- Covers and carries the mains microswitch that lets a chipper run only with its bag in place.
- Datum: a point on the deck; x across, y along the bag's closing direction, z up.
- Striker: an M8 bolt along y at x 0, z 12, ending at y −6.5 when shut.
- Switch: 28 x 10 x 16 mm, from z 7 to 17 and y 6.5 to 22.5; 3.2 mm holes at (−11.1, 19.7) and (11.1, 9.4) take 2.9 mm tapping screws from below. Plunger tip, free, at y −10.5.
- Deck standoffs: M5, 7.1 mm in diameter, tops at z 17, at (−15, 33) and (15, −33).
- A 6 mm lead leaves along the deck toward +y.
- Room: x ±28, y ±48.
- A 12 mm test finger must not reach the plunger.
- Outdoors; 3,000 a year.

The cover holds a mains switch, so it is injection moulded in flame-retardant PC-ABS (V0): a 50 x 90 x 26 mm box with 2 mm walls and 1 degree of draft, open toward the deck.

Two ribs form the striker's way in. The mouth is about 18 mm wide and narrows over 8 mm to a tunnel 10 mm wide at its base. That leaves the M8 bolt about 0.8 mm on each side and stops a 12 mm finger. The plunger lies 34 mm behind the mouth.

Two bosses end at z 17, flat on the switch's upper side, with 2.3 mm pilot holes for the tapping screws. The switch is thus fitted to the cover at the bench. Two pillars meet the standoffs at the same height and take the M5 screws' clamping force. An 8 mm notch in the rear wall lets out the lead.

CAD program (CadQuery, mm):

```python
"""Switch cover."""

import math

import cadquery as cq

DECK_T = 3
DECK_Z = 431
COVER_NUT = (7.1, 20)
BAG_FRONT = -386
PLATE_T = 3
HANDLE_Z = 443
STRIKER_X = 162
STRIKER_L = 55
COVER_AT, COVER, COVER_WALL, COVER_SCREWS = (STRIKER_X, -326), (50, 90, 26), 2, [(-15, 33), (15, -33)]
TUNNEL_B, TUNNEL_L, FUNNEL_L = 10, 26, 8  # too narrow for a finger; the plunger lies 34 behind its mouth
MICRO, MICRO_HOLES = (28, 10, 16), [(-11.1, 2.8), (11.1, 13.1)]  # holes as DIN 41635 form A, 22.2 x 10.3 across the corners
MICRO_REACH = 29
LEAD_D = 6
STRIKER_TIP = BAG_FRONT - PLATE_T / 2 + STRIKER_L


def funnel(half):
    front = -COVER[1] / 2
    side = [(half + 5, front - 2), (half, front + FUNNEL_L), (half, front + TUNNEL_L)]
    return [*side, *[(-x, y) for x, y in side[::-1]], side[0]]


def cover_room():
    length, width, height = COVER
    plan = (
        cq.Sketch()
        .rect(length - 2 * COVER_WALL, width - 2 * COVER_WALL)
        .vertices()
        .fillet(2)
        .reset()
        .polygon(funnel(TUNNEL_B / 2 + 1.4), mode="s")  # two ribs lead the striker to the plunger
        .polygon(funnel(TUNNEL_B / 2))
        .clean()
    )
    room = cq.Workplane("XY").placeSketch(plan).extrude(height - COVER_WALL, taper=1)

    # way in for the lead
    size = LEAD_D + 2
    top = size / 2 - size / math.tan(math.radians(87))
    lead = (
        cq.Workplane("XZ", origin=(0, width / 2, 0))
        .polyline([(-size / 2, 0), (size / 2, 0), (top, size), (-top, size)])
        .close()
        .extrude(4, both=True)
    )
    return room.union(lead)


def cones(points, z, bottom, top, height):
    cone = cq.Solid.makeCone(bottom, top, height)
    return cq.Workplane("XY", origin=(0, 0, z)).pushPoints(points).eachpoint(cone, True)


length, width, height = COVER
seat, switch_top = COVER_NUT[1] - DECK_T, HANDLE_Z - DECK_Z + MICRO[1] / 2
switch_holes = [(x, STRIKER_TIP + MICRO_REACH - z - COVER_AT[1]) for x, z in MICRO_HOLES]

cover = (
    cq.Workplane("XY")
    .placeSketch(cq.Sketch().rect(length, width).vertices().fillet(2 + COVER_WALL))
    .extrude(height, taper=1)
    .faces(">Z")
    .edges()
    .fillet(2)
    .cut(cover_room())
)

# pillars
cover = cover.union(cones(COVER_SCREWS, seat, 4.4, 4.6, height - 1 - seat))
cover = cover.cut(cones(COVER_SCREWS, seat, 2.7, 2.8, height - seat))

# bosses for the switch
cover = cover.union(cones(switch_holes, switch_top, 3, 3.2, height - 1 - switch_top))
cover = cover.cut(
    cq.Workplane("XY", origin=(0, 0, switch_top)).pushPoints(switch_holes).circle(1.15).extrude(7.2)
)

result = cover
```
